Inner floor of a centrifuge's hand-opened lid; it carries the loading hatch's drive and presses the chamber's seal. 150 a year.

Datum: spindle axis, y to the rear, mm.
- Lid shell inside: x ±203.5, y -159.5 to 191, front corners cut at 45° from (±116, -159.5). Ten M4 posts: (±69, -128), (±70, 0), (±186, -40), (±180, 170), (±42, 160).
- Hinges at x ±69: roots 66 wide to y -152, M4 44 apart at y -144.5; 20 N m on both.
- Lock hooks: M4 at x ±69 and ±83, y 145.
- Port sleeve, 53.7 spigot, at (0, -70). Sight glass, 25, at the centre, with cooling air entering round it.
- Hatch carrier on M4 standoffs: x -32 and 92, y -109.5 and -30.5.
- Gearmotor: M3 at x 129 and 147, y -79 and -51.
- Cable plug, 16 x 8, at (0, -149), pushed in by hand from below. Its socket's shelf is spot-welded on top, x ±16, y -137 to -121.
- A splinter collar, 228 across, joins the underside. One earth stud.
- Chamber's seal: two sponge arcs round the spindle axis, 248 across inside and 264 outside, against the underside.

This plate ties hinges, lock and hatch together, so all their holes are cut in one laser pass, which keeps them true to one another. It stays flat, which suits the seal.

Each hinge brings 10 N m. Over a 66 mm leaf, less two 4.5 mm holes, a 2 mm plate alone sees 10,000 / (57 x 4 / 6) = 263 MPa. That is why it is S355 and not soft sheet.

- The edge stays 0.5 mm inside the shell, so the plate drops in and is screwed to the posts from below.
- Notches 67 wide clear the hinge roots.
- A 44 mm wide window, open at the front and reaching to y -137, gives fingers room at the cable plug.
- Eight 12 mm holes round the sight glass let air down near the spindle, where the rotor draws it in.
- Hooks and carrier use pressed-in nuts and standoffs, since 2 mm is too thin for good M4 threads.
- It is powder-coated after the collar and the socket's shelf are welded on.
- The standoff at (-32, -109.5) is pressed in before the collar is welded, since the collar's wall crosses its hole from below. The weld stitches keep clear of it, and its thread is plugged for the coating.

The part in build123d (millimetres):

```python
"""Lid plate."""

from math import cos, radians, sin, tan
from build123d import *

WIDTH = 410
DEPTH = 355
CORNER_CUT = 88
FRONT = -161
REAR, SIDE = FRONT + DEPTH, WIDTH / 2
FIT_GAP = 0.5
CLEAR = {2: 2.4, 3: 3.4, 4: 4.5, 5: 5.5, 6: 6.6}
CLINCH_HOLE = {3: 4.2, 4: 5.4, 6: 8.7}
STANDOFF_HOLE = {3: 4.2, 4: 7.1}
GROMMET = (0, -149)
PIVOT_R = 70
SKIRT_T = 1.5
BACK_T = 3
PORT = (0, -PIVOT_R)
GLASS_D = 25
GLASS_HOLE = GLASS_D + 0.4
HINGE_X = 69
HINGE_L = 66
HINGE_Y = FRONT - 1
LEAF_ROOT = 10
LEAF_HOLE = 17.5
LEAF_PITCH = 44
PLATE_T = 2
POSTS = [(s * x, y) for s in (-1, 1) for x, y in ((HINGE_X, -128), (70, 0), (186, -40), (180, 170), (42, 160))]
LID_STUD = (-75, -70)
AIR_HOLE_D, AIR_HOLE_R, AIR_HOLES = 12, 26, 8
WINDOW_W, WINDOW_Y = 44, -137
CRANK_R, LINK_L, HATCH_PIN_X = 30, 70, 38
CRANK = (HATCH_PIN_X + LINK_L + CRANK_R, PORT[1])
SLEEVE_SPIGOT = 54
GUIDE_HOLE_Y = 39.5
GUIDE_HOLES = (-32, 92)
HATCH_MOTOR_HOLES = [(x, y) for x in (-9, 9) for y in (-9, 19)]
LOCK_Y = 161
HOOK_X = 76
HOOK_HOLES = [(-7, -16), (7, -16)]
UP = (Align.CENTER, Align.CENTER, Align.MIN)
DOWN = (Align.CENTER, Align.CENTER, Align.MAX)


def polar(r, angle):
    return (r * cos(radians(angle)), r * sin(radians(angle)))


def shifted(at, points):
    return [(at[0] + x, at[1] + y) for x, y in points]


def outline(corners, plane=Plane.XY):
    """A sketch through corners (u, v); a third number rounds that corner, or chamfers it if negative."""
    turning = sum(a[0] * b[1] - a[1] * b[0] for a, b in zip(corners, corners[1:] + corners[:1]))
    with BuildSketch(plane) as sketch:
        Polygon(*[c[:2] for c in (corners if turning > 0 else corners[::-1])], align=None)
        for u, v, size in (c for c in corners if len(c) > 2):
            corner = sketch.vertices().sort_by_distance((u, v, 0))[0]
            fillet(corner, size) if size > 0 else chamfer(corner, -size)
    return sketch.sketch


def plan(inset=0, rear=None):
    """The six corners of the case, anticlockwise from the rear left."""
    side, front, slant = SIDE - inset, FRONT + inset, inset * tan(radians(22.5))
    x, y, back = SIDE - CORNER_CUT - slant, FRONT + CORNER_CUT + slant, rear or REAR - inset
    return [(-side, back), (-side, y), (-x, front), (x, front), (side, y), (side, back)]


def holes(points, d, plane=Plane.XY, depth=None):
    """Holes in the piece being built: through, or drilled to depth below the plane."""
    with Locations(plane), Locations(*points):
        if depth is None:
            Cylinder(d / 2, 2 * WIDTH, mode=Mode.SUBTRACT)
        else:
            Cylinder(d / 2, depth, align=DOWN, mode=Mode.SUBTRACT)


HINGES = [-HINGE_X, HINGE_X]
LEAF_HOLES = [(s * LEAF_PITCH / 2, LEAF_HOLE) for s in (-1, 1)]
HINGE_SCREWS = [p for x in HINGES for p in shifted((x, HINGE_Y), LEAF_HOLES)]
HOOKS = [(-HOOK_X, LOCK_Y), (HOOK_X, LOCK_Y)]
HOOK_SCREWS = [p for at in HOOKS for p in shifted(at, HOOK_HOLES)]
GUIDE_SCREWS = [(x, s * GUIDE_HOLE_Y) for s in (-1, 1) for x in GUIDE_HOLES]

with BuildPart() as plate:
    extrude(outline([(*p, 3) for p in plan(SKIRT_T + FIT_GAP, REAR - BACK_T - FIT_GAP)]), PLATE_T)
    with Locations(*[(x, HINGE_Y) for x in HINGES]):
        Box(HINGE_L + 2 * FIT_GAP, 2 * (LEAF_ROOT + FIT_GAP), PLATE_T, align=UP, mode=Mode.SUBTRACT)
    holes([PORT], SLEEVE_SPIGOT)
    holes([(0, 0)], GLASS_HOLE)
    holes([polar(AIR_HOLE_R, 360 / AIR_HOLES * (k + 0.5)) for k in range(AIR_HOLES)], AIR_HOLE_D)
    holes(POSTS + HINGE_SCREWS, CLEAR[4])
    holes(HOOK_SCREWS, CLINCH_HOLE[4])
    holes(shifted(PORT, GUIDE_SCREWS), STANDOFF_HOLE[4])
    holes(shifted(CRANK, HATCH_MOTOR_HOLES), CLEAR[3])
    with BuildSketch(), Locations((GROMMET[0], FRONT)):
        RectangleRounded(WINDOW_W, 2 * (WINDOW_Y - FRONT), 4)
    extrude(amount=PLATE_T, mode=Mode.SUBTRACT)
    holes([LID_STUD], 4)

result = plate.part
```
